- Needed: a mount for a battery charging socket, behind a service hatch in a vehicle's side.
- Datum: the inner face of the first of two upright frame plates, at the height of the socket's middle.
- The second frame plate's face is 502 mm along. Both are 8 mm steel.
- The socket's leads pass through a 30 mm hole in the first frame plate, at the datum's height. Its middle lies 15 mm in front of the face that the socket stands on.
- The socket stands 226 mm along, on two M6 screws 55 mm above and below the datum. Its feet are 4 mm thick.
- The hatch opening runs from 98 to 653 mm along, and from 103 mm below the datum to 107 above.
- Someone pushes the plug in or pulls it out with up to 300 N.
- The back can't be reached once the vehicle is built.
- Dusty halls; 40 a year.

The plug's 300 N acts square to the plate, nearly in the middle of a 502 mm span. I use a flat strip of 5 mm S235, 150 mm high, welded to the frame plates at both ends. Even with hinged ends it would bend at 300 x 226 x 276 / 502 / 625 = 60 MPa and give by 2.4 mm; welded ends hold it stiffer.

The height follows from the socket's screws, which stand 110 mm apart and keep 20 mm of plate beyond each. The thickness gives M6 five turns of thread, so no nut is needed at the back.

It is a laser-cut rectangle with two holes, tapped after welding and painted with the frame. The socket sits at mid-height, so a push on it doesn't twist the strip. The edge of the leads' hole touches the strip's front face, so the front seam at that end stops 20 mm above and below the datum; the seam at the back runs the whole height.

The part in CadQuery (millimetres):

```python
"""Service plate. Behind the hatch; it carries the charging socket. The brief's datum is at x = 624, y = 305; y is up, and the socket stands on the +z face."""

import cadquery as cq

DOOR_FRAME_X = 620
FLOOR_T = 5
PLATE = 8
LIFT_FRAME_X = 1130
EAR = 15
CHARGE_SOCKET = (80, 55, 26)
CHARGE_SOCKET_AT = (850, 305)
SERVICE_PLATE_Z = (230, 380)


def ears(size, centre=(0, 0)):
    """The two screws of a housing with a foot at each end."""
    return [(centre[0] + i * (size[0] / 2 + EAR), centre[1]) for i in (-1, 1)]


def panel(x0, x1, y0, y1, thickness):
    """A rectangular plate between limits, standing on z = 0."""
    return cq.Workplane("XY", origin=(x0, y0, 0)).box(
        x1 - x0, y1 - y0, thickness, centered=False
    )


SOCKET_AT = cq.Plane(origin=(*CHARGE_SOCKET_AT, 0), xDir=(0, 1, 0), normal=(0, 0, 1))

charge_socket_holes = (
    cq.Workplane(SOCKET_AT)
    .pushPoints(ears(CHARGE_SOCKET))
    .circle(6 / 2)  # M6
    .extrude(FLOOR_T)
)

plate = panel(
    DOOR_FRAME_X + PLATE / 2, LIFT_FRAME_X - PLATE / 2, *SERVICE_PLATE_Z, FLOOR_T
).cut(charge_socket_holes)

result = plate
```
